- Touch a test pad on a wafer with up to 0.1 N and carry up to 1 A.
- The holder clamps the wire in a 0.55 mm bore made for 0.508 mm needles. From the bore's closed end, the bore is 3.3 mm long, and the wire leaves the holder 4.3 mm from that end.
- The holder is horizontal, and its underside is 1.8 mm below the bore's axis.
- The point lands about 27 mm ahead of the bore's end and 12 mm below its axis, at 45 to 60 degrees to the wafer so that a microscope sees it from above.
- Point: 0.03 mm across at most.
- It is a wearing part; 500 a year go out with new units.

Tungsten is hard enough for repeated landings and stiff for its thickness. The wire is 0.5 mm, which enters the 0.55 mm bore freely.

A straight wire from a level bore could not land steeply on the pad, so the wire is cranked. It leaves straight, drops at 52°, runs forward at 5°, then drops again at 52° to the point. That puts the tip 26.8 mm ahead and 11.9 mm down. All bends have a 2.5 mm radius, five times the wire, because tungsten splits in tight bends.

Over its 23.5 mm reach, 0.1 N would bend a straight wire by 0.1·23.5³/(3·400,000·0.00307) = 0.35 mm. The steep legs add length, and the taper is thinner. The square of the lever, summed along each leg from the bore's mouth and weighted for the taper's section, comes to 2,070 + 1,910 + 1,040 + 100 = 5,120 mm³. The needle therefore bends by about 0.1·5,120/(400,000·0.00307) = 0.42 mm, so it lands softly. The stress at the clamp is 2.35/0.0123 = 190 MPa.

The last 2.5 mm is ground to a taper and polished to 0.02 mm across.

The taper is short because the stress peaks close to the tip, where the needle is 0.03 mm across. There the lever is 0.032 mm, and 0.1 N gives 0.0032/0.00000265 = 1,200 MPa, against about 2,000 MPa for drawn tungsten wire. A slender taper of 5.1 mm would double the lever to 0.065 mm and the stress to 2,500 MPa, so the point could bend or break.

The model, in build123d:

```python
"""Needle. The model's origin is the root of the taper, and its z runs to the point.

The constants are in the holder's frame, where the bore's closed end is at x = 11.9, z = -1.2.
"""

from build123d import *

PROBE_Z = -1.2
NEEDLE_D, NEEDLE_X = 0.5, 11.9  # metric wire for a plain 0.020 x 1.25 inch probe needle, pushed to the end of its bore
CRANK_X, CRANK_R, CRANK = 19.8, 2.5, [(6.7, 52), (10.3, 5), (4.8, 52)]  # legs: length, degrees down
POINT_L, POINT_D = 2.5, 0.02  # ground and polished, where a needle maker etches it finer; short, so that 0.1 N can't bend the tip
UP = (Align.CENTER, Align.CENTER, Align.MIN)


def probe_corners(beyond=0):
    """The needle's centre line in the holder, to where its taper begins, or beyond."""
    corners = [Vector(NEEDLE_X, 0, PROBE_Z), Vector(CRANK_X, 0, PROBE_Z)]
    for length, angle in CRANK[:-1] + [(CRANK[-1][0] + beyond, CRANK[-1][1])]:
        corners.append(corners[-1] + Vector(length, 0).rotate(Axis.Y, angle))
    return corners


POINT = Pos(probe_corners()[-1]) * Rot(0, 90 + CRANK[-1][1], 0)  # the needle's origin, at the root of its taper


def point(frame, *xyz):
    return (frame * Pos(*xyz)).position


corners = [point(POINT.inverse(), *corner) for corner in probe_corners()]
with BuildPart() as needle:
    with BuildLine():
        FilletPolyline(*reversed(corners), radius=CRANK_R)
    with BuildSketch():
        Circle(NEEDLE_D / 2)
    sweep()
    Cone(NEEDLE_D / 2, POINT_D / 2, POINT_L, align=UP)

result = needle.part
```
